The cross beam of a screwdriving robot has a belt and rails on its front. They need a cover that the moving carriage can reach round. Take y forward from the carriage's front face and z from the beam's mid-height.

- End caps close the beam, 760 mm overall. They are painted and reach z ±50, with corners rounded at 2 mm. Their front faces are at y 8.5, with M3 threads at x ±375, z ±22.
- The carriage's arms pass above and below the cover, from z ±54 outward.
- The head on those arms runs past at y 14.
- Behind y 0 the space belongs to the carriage.
- Nothing can support the cover between the end caps.
- People lean on it: 100 N at mid-span must leave no lasting bend.
- Fingers should find only narrow gaps above and below.
- 200 a year.

Only the two ends can hold it, 750 mm apart, so the cover has to be a beam of its own. A flat strip of 1.5 mm sheet would see 481 MPa under 100 N. With both long edges bent back to a depth of 8.5 mm, the stress falls to about 300 MPa: 100 N × 750 / 4, times 7.2 mm, over 449 mm⁴. That is below the yield of S355, but above that of ordinary soft sheet. The middle still gives 9 mm, so it can touch the carriage while someone leans there.

The sheet lies on the end caps and leaves 4 mm to the passing head. The cover is 104 mm high, which keeps 2 mm to each arm. That leaves 101 mm between the lips, 1 mm more than the height of the end caps they lap over. With some 0.1 mm of paint on each of the four faces, lips only 100 mm apart would be about 0.4 mm too tight and bind on the caps. The extra millimetre takes up the paint and leaves 0.6 mm for the tolerance of the bends. Its lips end 1.5 mm in front of the carriage, so the gap left for fingers is no wider than the arms need.

It is laser-cut with four 3.4 mm holes, bent twice at 1.5 mm radius and powder-coated.

The part in CadQuery (millimetres):

```python
"""Beam cover. Here y runs backward from the cover's front face, which stands at y 10 in the brief."""

import cadquery as cq


def both(half, middle=0):
    """The two places half to each side of middle."""
    return (middle - half, middle + half)


CLEARANCE = {3: 3.4, 4: 4.5, 5: 5.5, 6: 6.6}
SHEET, BEND_R = 1.5, 1.5
HALF_W = 380
WEB_HALF = 50
END_CAP_T = 10
BEAM_LIP = 8.5
LIP_PLAY = 0.5  # between each lip and the end caps, for the paint and the bends' tolerance
CAP_X = both(HALF_W - END_CAP_T / 2)
COVER_SCREW_Z = both(22)

half = WEB_HALF + LIP_PLAY + SHEET

inside = (
    cq.Workplane("XY", origin=(0, SHEET, 0))
    .box(2 * HALF_W, BEAM_LIP - SHEET, 2 * (half - SHEET), centered=(True, False, True))
    .edges("|X and <Y")
    .fillet(BEND_R)
)

result = (
    cq.Workplane("XY")
    .box(2 * HALF_W, BEAM_LIP, 2 * half, centered=(True, False, True))
    .edges("|X and <Y")
    .fillet(BEND_R + SHEET)
    .cut(inside)
    .faces("<Y")
    .workplane(origin=(0, 0, 0))
    .pushPoints([(x, z) for x in CAP_X for z in COVER_SCREW_Z])
    .hole(CLEARANCE[3])
)
```
